An 880 g lithium pouch battery is strapped to a plastic tray in a drone. It needs something soft beneath it that stops it sliding, evens out the tray's surface and takes the sting out of a landing. 2,500 a year.

Datum: midway between the tray's four screws, on its top face, mm. The battery is 73 wide and 113 long, centred at y = -8, and its underside belongs at z = 3 once strapped down. Stops on the tray hold its ends, with their inner faces 57 from the battery's middle. The tray has an opening, 38 wide and 50 long, centred on the datum. The strap, 20 wide and 1 thick, comes up through two slots, 3 x 22, at (±28, -8), and crosses the tray's top between them, under the battery. Four screws at (±30, ±36) sit in wells 6.5 across and are driven after this part is in place. The hull is closed and dry, but warm.

A soft, flat sheet with a few holes is a job for foam on a steel-rule die: one stroke cuts it, and the die is cheap for 2,500 a year. An adhesive back holds it to the tray, so it cannot creep when a battery is changed.

It is 4 mm thick, and the strap squeezes it to 3 mm. That 25% keeps the battery gripped when the aircraft shakes, and leaves some travel for a hard landing.

The pad is 73 x 108 mm, as wide as the battery and 3 mm short of the stops at each end. It covers about 78% of the pouch's underside, and keeps the pouch off the tray's edges. Part of it bridges the tray's opening, so only about 66% of the underside has the tray behind the foam.

A window of 59 x 22 mm spans both slots, so the strap lies in it below the battery and can be pulled tight. Being 1 mm thick, the strap makes no ridge under the pouch. Four 6.5 mm holes let the screws and the driver through to their wells.

CAD program (FreeCAD, mm):

```python
"""Battery pad."""

import FreeCAD as App
import Part
from FreeCAD import Vector

POSTS = (60, 72)
BATTERY_Y = -8
TRAY_WELL_D = 6.5
STRAP_SLOT, STRAP_SLOT_X = (3, 22), 28
PAD = (73, 108)
PAD_T = 4
LEG_SIDES = [(-1, -1), (1, -1), (1, 1), (-1, 1)]
POST_AT = [(sx * POSTS[0] / 2, sy * POSTS[1] / 2) for sx, sy in LEG_SIDES]
PAD_WINDOW = (2 * STRAP_SLOT_X + STRAP_SLOT[0], STRAP_SLOT[1])


def rounded_plate(width, depth, radius):
    """A plate PAD_T thick, centred on the battery, with rounded corners."""
    corner = Vector(-width / 2, BATTERY_Y - depth / 2, 0)
    plate = Part.makeBox(width, depth, PAD_T, corner)
    uprights = [e for e in plate.Edges if e.BoundBox.ZLength > PAD_T / 2]
    return plate.makeFillet(radius, uprights)


pad = rounded_plate(*PAD, 5)
pad = pad.cut(rounded_plate(*PAD_WINDOW, 1))
for x, y in POST_AT:
    pad = pad.cut(Part.makeCylinder(TRAY_WELL_D / 2, PAD_T, Vector(x, y, 0)))

result = pad
Part.show(result)
```
